This plate closes the bottom of a 738 x 612 mm case whose corners are cut by 28 mm, and carries its power parts. From the centre, x forward, y right, in mm:

- Lower rails, 39 wide, round a 660 x 534 opening. M4 screws: (±346, ±120), (0 and ±200, ±283).
- Feet, M8 studs into the rails: (±301, ±283).
- Lamp drawer legs, M4 from below: (285.6 and -105.6, ±218).
- Earth studs, M4: (-305, 225), (-140, 125).
- Power supply, M3 from below: (-196 and -134, 168 and 242).
- M4 from above: (-285 and -225, 190), (-180, -20 and 80), (-277, ±125), (296.5, ±178).
- Valves, M3 from above: (-217 and -233, -104), (-207.5 and -242.5, -196).

Cooling air, 150 m³/h, enters under a hood over x 264 to 329, y ±168. Hands go under the case when it is lifted. 40 a year.

Nearly everything here is a hole in a flat sheet, so it is laser cut from 4 mm 5052, tapped and anodised. The thickness comes from the parts screwed on from above: an M4 thread gets 5.7 pitches in the plate itself, so those parts need no nuts.

The plate is 720 x 594 mm, which laps the rails by 30 and stays 9 mm inside the case's sides. Its corners are cut by 20 mm; left square, they would stick out past the case's own cut corners.

Screws from below and the feet pass through clearance holes. The feet's studs go on into the rails, so the case's weight doesn't bend the plate.

Thirty slots of 45 x 5 mm at 11 mm pitch lie under the hood. They open 66 cm², so the air enters at about 6 m/s. The underside's edges are broken for hands.

The model, in FreeCAD:

```python
"""Base plate."""

import FreeCAD as App
import Part
from FreeCAD import Vector

IN_X, IN_Y = 330, 267  # half the room between the rails
BASE_T, BASE_LAP, BASE_SCREW_LAP = 4, 30, 16
FOOT_X = 301
FOOT_Y = 283
STAGE_X = 90  # axis of wafer, window and lamp field
TRAY_L, TRAY_W = 362, 486  # a drawer with lamps and ballasts, which pulls out to the right
SLIDE_T = 9.6
RUNNER_X = TRAY_L / 2 + SLIDE_T
RUNNER_T = 10
RUNNER_LEG = 50
BAFFLE_X = -290
BAFFLE_W = 280
SUPPLY_XY, FILTER_XY, DIN_XY = (-165, 205), (-255, 190), (-180, 30)
EARTH_XY = -305, 225
SHUTTER_VALVE_XY, PURGE_VALVE_XY = (-225, -95), (-225, -205)
DIN_L = 120
INTAKE_X, INTAKE_L, INTAKE_SLOTS, INTAKE_PITCH, VENT_W = 298, 45, 30, 11, 5
HOOD_L = 66
HOOD_W = 336
CLEAR = {2: 2.4, 3: 3.4, 4: 4.5, 5: 5.5, 8: 9}
SHUTTER_VALVE_HOLES = (8, -9)
PURGE_VALVE_HOLES = (17.5, 9)
SUPPLY_HOLES = [(x, y) for x in (-31, 31) for y in (-37, 37)]
FILTER_PITCH = 60
SIDES = (1, -1)


def each(place, spots):
    """The spots of one piece, where it stands on the plate."""
    return [(place[0] + x, place[1] + y) for x, y in spots]


def drill(screws, d):
    """Holes through the plate under the screws."""
    return [Part.makeCylinder(d / 2, BASE_T, Vector(x, y, 0)) for x, y in screws]


def slot(x, y):
    """An intake slot through the plate."""
    r = VENT_W / 2
    a = INTAKE_L / 2 - r
    edges = [
        Part.LineSegment(Vector(x - a, y - r, 0), Vector(x + a, y - r, 0)),
        Part.Arc(Vector(x + a, y - r, 0), Vector(x + a + r, y, 0), Vector(x + a, y + r, 0)),
        Part.LineSegment(Vector(x + a, y + r, 0), Vector(x - a, y + r, 0)),
        Part.Arc(Vector(x - a, y + r, 0), Vector(x - a - r, y, 0), Vector(x - a, y - r, 0)),
    ]
    return Part.Face(Part.Wire([edge.toShape() for edge in edges])).extrude(Vector(0, 0, BASE_T))


FEET = [(x * FOOT_X, y * FOOT_Y) for x in SIDES for y in SIDES]
BASE_SCREWS = [(side * (IN_X + BASE_SCREW_LAP), y) for side in SIDES for y in (-120, 120)]  # front, rear
BASE_SCREWS += [(x, side * (IN_Y + BASE_SCREW_LAP)) for side in SIDES for x in (-200, 0, 200)]  # right, left
LEG_SCREWS = [(STAGE_X + x * (RUNNER_X + RUNNER_T / 2), y * (TRAY_W - RUNNER_LEG) / 2) for x in SIDES for y in SIDES]
SUPPLY_WASHERS = each(SUPPLY_XY, SUPPLY_HOLES)
FILTER_SCREW_PAIR = [(x * FILTER_PITCH / 2, 0) for x in SIDES]
DIN_SCREW_PAIR = [(0, y * (DIN_L / 2 - 10)) for y in SIDES]
BAFFLE_SCREW_PAIR = [(13, y * (BAFFLE_W / 2 - 15)) for y in SIDES]
HOOD_AT = (IN_X - 0.5 - HOOD_L / 2, 0)
HOOD_SCREW_PAIR = [(0, y * (HOOD_W / 2 + 10)) for y in SIDES]
CHASSIS_SCREWS = each(FILTER_XY, FILTER_SCREW_PAIR) + each(DIN_XY, DIN_SCREW_PAIR) + each((BAFFLE_X, 0), BAFFLE_SCREW_PAIR) + each(HOOD_AT, HOOD_SCREW_PAIR)
SHUTTER_VALVE_SCREWS, PURGE_VALVE_SCREWS = ([(side * x, y) for side in SIDES] for x, y in (SHUTTER_VALVE_HOLES, PURGE_VALVE_HOLES))
VALVE_SCREWS = each(SHUTTER_VALVE_XY, SHUTTER_VALVE_SCREWS) + each(PURGE_VALVE_XY, PURGE_VALVE_SCREWS)
EARTH_STUDS = [EARTH_XY, (-140, 125)]

x, y, c = IN_X + BASE_LAP, IN_Y + BASE_LAP, 20
corners = [(x, c - y), (x, y - c), (x - c, y), (c - x, y), (-x, y - c), (-x, c - y), (c - x, -y), (x - c, -y)]
outline = Part.makePolygon([Vector(*corner, 0) for corner in corners + corners[:1]])
plate = Part.Face(outline).extrude(Vector(0, 0, BASE_T))

cuts = [slot(INTAKE_X, (i - (INTAKE_SLOTS - 1) / 2) * INTAKE_PITCH) for i in range(INTAKE_SLOTS)]
cuts += drill(BASE_SCREWS + LEG_SCREWS + EARTH_STUDS, CLEAR[4])
cuts += drill(FEET, CLEAR[8])
cuts += drill(SUPPLY_WASHERS, CLEAR[3])
cuts += drill(CHASSIS_SCREWS, 4)
cuts += drill(VALVE_SCREWS, 3)

result = plate.cut(cuts)
Part.show(result)
```
